Please design the upper half of the clamp that holds a drone's arm in its frame. Origin: the clamp's centre on the arm's axis, X outward, Z up.

- The arm is a 35 mm tube, rising 2° outward through the origin.
- The lower half is 42 mm long (X) and 54 mm wide. Its top face is at Z −0.25. The halves must not touch when tight.
- The frame's deck lies on your part at Z 25.
- Four M4 bolts pass upright at X ±17.5, Y ±22.5 and pull the deck down.
- Before the deck goes on, two M3 x 40 screws at X −5, Y ±22.5 must hold the arm. Their thread lies between Z −27.5 and −33.5.

The worst load is 95 N upward on the arm, 470 mm out. We need 1,600 a year, as light as is sensible.

The load acts 487.5 mm from the inner bolts, and the outer bolts are 35 mm from them. So the arm pushes up on the outer end with 95 × 487.5 / 35 = 1,320 N. That force should go straight into the deck beside the bolts, so the cap has a 7 mm cheek at each end, standing the full height to the deck.

Between the cheeks little is carried. There I clear it down to two bars, 5 mm thick, one on each side of the tube. They join the cheeks and seat the M3 heads at Z 5.25, so a 40 mm screw reaches Z −34.75 and fills its thread. The screws stand off the middle, so the cap fits one way only.

The cap ends 0.25 mm above the tube's axis, which leaves 0.5 mm between the halves for the squeeze. I mill it from 6061: the tilted seat first, then the rest from both sides.

The part in CadQuery (millimetres):

```python
"""Root cap. The upper half, turned over: two bars beside the tube join its cheeks, and take its screws."""

import cadquery as cq

DIHEDRAL = 2
TUBE_D = 35
M3_CLEAR = 3.4
M4_CLEAR = 4.5
FRAME_GAP = 50
ROOT_LENGTH = 42
ROOT_WIDTH = 54
ROOT_CHEEK = 7
ROOT_BOLT_X, ROOT_BOLT_Y = 17.5, 22.5
CLAMP_GAP = 0.5  # left between the halves of a clamp, so that its bolts squeeze the tube
ROOT_CAP_BAR, ROOT_CAP_SCREW_X = 5, -5
ROOT_BOLTS = [(x, y) for x in (-ROOT_BOLT_X, ROOT_BOLT_X) for y in (-ROOT_BOLT_Y, ROOT_BOLT_Y)]
ROOT_CAP_SCREWS = [(ROOT_CAP_SCREW_X, y) for y in (-ROOT_BOLT_Y, ROOT_BOLT_Y)]
UP = (True, True, False)


def root_half(room_from, room_to):
    """Half a root clamp, below the tube's centre: two cheeks, with room between them at those heights."""
    room = cq.Workplane("XY", origin=(0, 0, room_from)).box(
        ROOT_LENGTH - 2 * ROOT_CHEEK, ROOT_WIDTH, room_to - room_from, centered=UP
    )
    tube = (
        cq.Workplane("XY")
        .circle(TUBE_D / 2)
        .extrude(ROOT_LENGTH, both=True)
        .rotate((0, 0, 0), (0, 1, 0), 90 - DIHEDRAL)
    )
    bolts = cq.Workplane("XY").pushPoints(ROOT_BOLTS).circle(M4_CLEAR / 2).extrude(FRAME_GAP, both=True)
    return (
        cq.Workplane("XY", origin=(0, 0, -FRAME_GAP / 2))
        .box(ROOT_LENGTH, ROOT_WIDTH, (FRAME_GAP - CLAMP_GAP) / 2, centered=UP)
        .cut(room)
        .cut(tube)
        .cut(bolts)
    )


screws = (
    cq.Workplane("XY")
    .pushPoints([(-x, y) for x, y in ROOT_CAP_SCREWS])
    .circle(M3_CLEAR / 2)
    .extrude(FRAME_GAP, both=True)
)

result = root_half(-FRAME_GAP / 2, -CLAMP_GAP / 2 - ROOT_CAP_BAR).cut(screws)
```
